Two identical halves, one above and one below, clamp three resin bushings into a rotor for a 12 kV disconnector. Each bushing carries 1000 A at 50 Hz straight through the cradle.

- Datum: rotor axis, middle pole. Poles at 0 and ±250 mm.
- Bushing necks wear silicone liners 80 mm across, to be squeezed 0.5 mm all round. The liners' end flanges stand 67.6 mm apart and need a light squeeze.
- Each bushing has a 16 mm peg above and below, ending 54 mm from the axis.
- Drive blocks, 50 wide, 45 long and 100 high, sit at ±312 mm. Each has four M10 threads on a 25 mm square, top and bottom, and an 8 mm cross pin driven in from the side at axis height.
- 160 Nm enters at one block.
- The cradle is earthed by a 25 mm² lead on an M8 stud, welded to the lower half's side wall at +105 mm, 35 mm below the axis. At both ends of its 62° travel it needs 120 mm of air to live metal, whose nearest edge is 161 mm beside and 79 mm above the axis.
- Dry room; 2,000 a year.

The cradle rings each phase, so its material comes first: mild steel would heat up in the alternating field. Stainless sheet, 4 mm thick, is laser-cut, folded into a channel and powder-coated. Powder insulates, and all over it would leave the upper half without a sure earth. Before coating, the web's whole inner face is masked, since the metal blocks bridge the halves there, and so is a 20 mm circle on one side wall, for the earth stud and its lead. The stud is welded on after coating, to the lower half only, so the model leaves it out.

The channel is 68 mm wide, which squeezes the liner flanges 0.2 mm a side. Its arcs have a radius of 39.5 mm, to squeeze the 80 mm liners. The web's outer face lies 54 mm from the axis. With the switch open it faces the nearest live edge, 179 mm out, and leaves 125 mm of air. About halfway through the travel a corner passes at about 118 mm, which is short of 120.

Each half stops 0.5 mm from the axis. The 1 mm slit between them lets the bolts clamp blocks and liners before the edges meet.

Holes of 16.8 mm take the pegs, so the bushings can't turn in their liners. Windows in the side walls let the cross pins through. The arcs end 6.5 mm short of the bend, so folding doesn't distort them. The half is symmetrical, and one part serves above and below.

The model, in build123d:

```python
"""Cradle half. Non-magnetic, since it rings each phase."""

from build123d import *

POLES = (-250, 0, 250)
CLEAR = {8: 8.5, 10: 11, 12: 13, 16: 17.5}  # bolt holes
FRAME_X = 35
FRAME_Y = 350
BUSH_L = 4
SHIM_T = 1
DISC_T = 10
THRUST_Y = FRAME_Y - BUSH_L - 0.5  # end play against the bushes
ROTOR_Y = THRUST_Y - SHIM_T - DISC_T
NECK_D = 74
PEG_D = 16
LINER_T = 3
SQUEEZE = 0.5
CRADLE_X, CRADLE_Z, CRADLE_T, CRADLE_SLIT, WINDOW = 34, 54, 4, 1, (20, 24)  # open, it stays 125 from the contacts
CRADLE_BOLTS = (-170, -80, 80, 170)
BLOCK_L = 45
BLOCK_PITCH = 25
BLOCK_Y = ROTOR_Y - BLOCK_L / 2
BLOCK_BOLTS = [(a * BLOCK_PITCH / 2, s * BLOCK_Y + b * BLOCK_PITCH / 2) for s in (-1, 1) for a in (-1, 1) for b in (-1, 1)]
WALL_X, WALL_Z = CRADLE_X - CRADLE_T / 2, CRADLE_Z - CRADLE_T / 2
CRADLE_PATH = [(-WALL_X, CRADLE_SLIT / 2), (-WALL_X, WALL_Z), (WALL_X, WALL_Z), (WALL_X, CRADLE_SLIT / 2)]


def folded(path, t, length, inside=1):
    """Sheet folded along y; inside: the radius in thicknesses."""
    with BuildPart() as sheet:
        with BuildSketch(Plane.XZ):
            with BuildLine():
                FilletPolyline(path, radius=(inside + 0.5) * t) if len(path) > 2 else Line(path)
            trace(line_width=t)
        extrude(amount=length / 2, both=True)
    return sheet.part


# Powder-coated, but bare on the web's inner face and, for the earth stud, in a 20 mm circle at (-34, -105, 35)
with BuildPart() as half:
    add(folded(CRADLE_PATH, CRADLE_T, 2 * ROTOR_Y))
    with BuildSketch(Plane.YZ):
        with Locations([(y, 0) for y in POLES]):
            Circle(NECK_D / 2 + LINER_T - SQUEEZE)
        with GridLocations(2 * BLOCK_Y, 0, 2, 1):
            Rectangle(*WINDOW)
    extrude(amount=FRAME_X, both=True, mode=Mode.SUBTRACT)
    with Locations([(0, y) for y in POLES]):
        Hole(PEG_D / 2 + 0.4)
    with Locations([(0, y) for y in CRADLE_BOLTS]):
        Hole(CLEAR[8] / 2)
    with Locations(BLOCK_BOLTS):
        Hole(CLEAR[10] / 2)

result = half.part
```
